This tube carries hot refrigerant gas from a cooler's low port up to a fitting at the cabinet roof. Take the centre of the port's nose tip as datum.

- **Port:** faces rearward; male 45° cone, 11.1 mm at the tip, widening to 16.3 mm.
- **Riser:** vertical, its axis 97 mm behind the datum and 10.3 mm to the right, looking rearward. It must be straight from 192 mm up, where the clamps start.
- **Roof fitting:** socket 12.8 mm bore, 12 mm deep, its shoulder 1,800 mm up.
- **Nut:** 25.5 mm long, 12.9 mm hole, 45° seat. It turns on the tube, stays captive, and presses the tube's end onto the cone.
- **Foam:** 14 mm bore, fed on from the port end before that end is formed.

Gas is at up to 42 bar and 90 °C; no burst at 126 bar. Thermal growth bends the top with up to 4 N m. Flow is 42 l/min, at 6 m/s or more. We need 1,500 a year.

The socket sets the outside at 12.7 mm. A 1 mm wall leaves a 10.7 mm bore, so the gas moves at 7.8 m/s. Hoop stress at 42 bar is 4.2 × 11.7 / 2 = 25 MPa, and 4 N m adds about 40 MPa of bending at the top.

Half-hard copper tube is draw-bent at a 40 mm radius, about three diameters. The sideways step is a 5° bend and a 118 mm slant, which leaves 76 mm straight before the elbow. At 10° only 16 mm would remain to grip. The offset ends about 119 mm above the port, well below the clamps.

The elbow leaves a 56 mm straight leg. With the nut held back, 31 mm remains for the flaring clamp. The end is annealed, then flared at 45° to 16.4 mm, so that soft copper seals on the cone and keeps the nut on. A 1.5 mm radius at the flare's root avoids a sharp crease.

The model, in CadQuery:

```python
"""Gas tube.

The origin is the corner of the offset bend, on the riser's axis: 117.6 mm above the centre of the
port's nose tip, 97.1 mm behind it and 10.3 mm to its right, looking rearward. z points up, y rearward.
"""

from math import cos, radians, sin, tan
import cadquery as cq

REACH = 114  # riser axis to the mouth of the nut
WALL = 1  # of the tube
FLARE_R = 1.5  # at the root of a flare and on the nut's edge behind it
FLANGE = 8  # of a nut, behind the flare

run, offset, slant = 1710, 5, 118
tube_d, bend_r = 12.7, 40  # 1/2 inch EN 12735 tube
male_l = 19  # SAE J513 1/2 flare
hex_l = 13
neck_l = 8
lap = 12  # braze socket
flare_d, nut_depth = 16.4, 17.5  # the tube's flare, and the nut's inside from the flare's root to its mouth

# places along a line, from its offset bend
tube_bore = tube_d - 2 * WALL
adaptor_l = neck_l + hex_l + male_l
knee_x, knee_z = -slant * sin(radians(offset)), -slant * cos(radians(offset))
leg = REACH - nut_depth  # to the flare's root
sleeve_top = run - adaptor_l
tube_top = sleeve_top + lap


def cone_z(d):
    """Where the 45 degree back of a flare has the diameter d, from its root."""
    return (d - tube_d) / 2


def pipe(outside, bore, top, leg):
    """A riser, an offset to the left and an elbow to the front."""
    path = cq.Wire.makePolygon(
        [
            cq.Vector(0, 0, top),
            cq.Vector(0, 0, 0),
            cq.Vector(knee_x, 0, knee_z),
            cq.Vector(knee_x, -leg, knee_z),
        ]
    ).fillet(bend_r)
    return (
        cq.Workplane("XY", origin=(0, 0, top))
        .circle(outside / 2)
        .circle(bore / 2)
        .sweep(path)
    )


def flare():
    """Soft copper, which the nut squeezes on the cooler's 45 degree cone; origin at its root."""
    t = FLARE_R * tan(radians(22.5))  # from the root to the ends of its fillet
    k = sin(radians(45))
    # local y points at the cooler
    root = cq.Plane(origin=(knee_x, -leg, knee_z), xDir=(1, 0, 0), normal=(0, 0, -1))
    return (
        cq.Workplane(root)
        .moveTo(tube_d / 2, -FLANGE)
        .lineTo(tube_d / 2, -t)
        .tangentArcPoint((tube_d / 2 + t * k, t * k), relative=False)
        .lineTo(flare_d / 2, cone_z(flare_d))
        .lineTo(flare_d / 2 - WALL * k, cone_z(flare_d) + WALL * k)
        .lineTo(tube_d / 2 + (t - WALL) * k, (t + WALL) * k)
        .tangentArcPoint((tube_bore / 2, -t), relative=False)
        .lineTo(tube_bore / 2, -FLANGE)
        .close()
        .revolve(360, (0, 0, 0), (0, 1, 0))
    )


result = pipe(tube_d, tube_bore, tube_top, leg - FLANGE).union(flare())
```
